Two slide beds are held at a fixed distance by removable cross ties. We need the end piece that joins a tie to a bed.

- Tie: mild steel square tube, 75 x 75 x 5 mm, cut square. The end piece stays on it for good.
- Bed: an upright pad, 150 mm long, 75 mm high and 16 mm thick. From its centre, four M10 threads lie at 58 mm to each side and 20 mm up and down. The tube meets the pad's centre.
- Pull or push along the tie: up to 6.1 kN.
- A hex key must reach the screws with the tube in place.
- The joint is opened only to move the machine.
- 80 a year, painted with the tie.

A flat plate welded across the tube's end spreads the pull to the four screws. I saw it from 75 x 12 mm flat bar in S235, 150 mm long. It then covers the pad exactly, and only the ends need cutting.

The four 11 mm holes follow the pad's threads. At 58 mm from the middle, an M10 head leaves 12.5 mm to the tube's side, enough for the weld and the key.

The thickness follows from bending beside the tube. Half the pull, 3.05 kN, acts 20.5 mm outside the tube wall: 63 N m. A section of 75 x 12 mm has 1,800 mm³, so the stress is 35 MPa. The plate stays flat against the pad, and an M10 x 25 screw still has 13 mm of thread.

CAD program (CadQuery, mm):

```python
"""Cross tie plate."""

import cadquery as cq

CLEAR = {3: 3.4, 4: 4.5, 5: 5.5, 6: 6.6, 8: 9, 10: 11, 12: 13.5, 16: 17.5, 20: 22, 24: 25}
TUBE = 75
CROSS_PLATE = (150, 12)
CROSS_BOLTS = [(x, y) for x in (-58, 58) for y in (-20, 20)]

result = (
    cq.Workplane("XY")
    .box(CROSS_PLATE[0], TUBE, CROSS_PLATE[1], centered=(True, True, False))
    .faces(">Z")
    .workplane(origin=(0, 0, CROSS_PLATE[1]))
    .pushPoints(CROSS_BOLTS)
    .hole(CLEAR[10])
)
```
